- Fixes a grill's pilot tube to the firebox's front wall, close behind its gas valve.
- Datum: the tube's axis where it meets the wall's hot side.
- The tube is 12 mm outside and 10 mm inside, square to the wall, and passes it through an 18 mm hole.
- The wall offers one M5 thread, 18 mm above the axis. The screw's head is 9.5 mm across.
- The tube's mouth must centre itself on a 9.5 mm valve nose, whose place varies by some tenths of a millimetre.
- This is the tube's only fixed point; its far end slides in a support. The tube weighs about 2 N.
- Up to 400 °C.
- Two per grill, 2,400 a year.

With only 0.25 mm between nose and bore all round, the valve must decide where the tube sits. The screw's hole is therefore 6.6 mm for an M5 screw, which lets the flange shift 0.8 mm any way before it is tightened. At the full shift the head still overlaps the hole's edge by 0.65 mm.

The flange is a flat slot shape, 42 x 24 mm, with a 12.2 mm hole for the tube. That leaves 5.9 mm of metal beside the tube for the weld, and the flange covers the wall's 18 mm hole.

It is laser cut from 2 mm stainless 304, the tube's own metal, and tumbled to take off the edges. With no bends it needs no tool, and either pilot tube can use it.

The model, in CadQuery:

```python
"""Pilot flange. Welded on a pilot tube: its one fixed point, close behind the valve."""

import cadquery as cq

T2 = 2
CLEAR = {4: 4.5, 5: 5.5, 6: 6.6, 8: 9}          # clearance holes
PILOT_D = 12
PILOT_SCREW_RISE = 18


result = (
    cq.Workplane("XY")
    .moveTo(0, PILOT_SCREW_RISE / 2)
    .slot2D(PILOT_SCREW_RISE + 2 * PILOT_D, 2 * PILOT_D, 90)
    .moveTo(0, 0)
    .circle((PILOT_D + 0.2) / 2)
    .moveTo(0, PILOT_SCREW_RISE)
    .circle(CLEAR[6] / 2)  # large, so that the mouth finds the nose
    .extrude(T2)
)
```
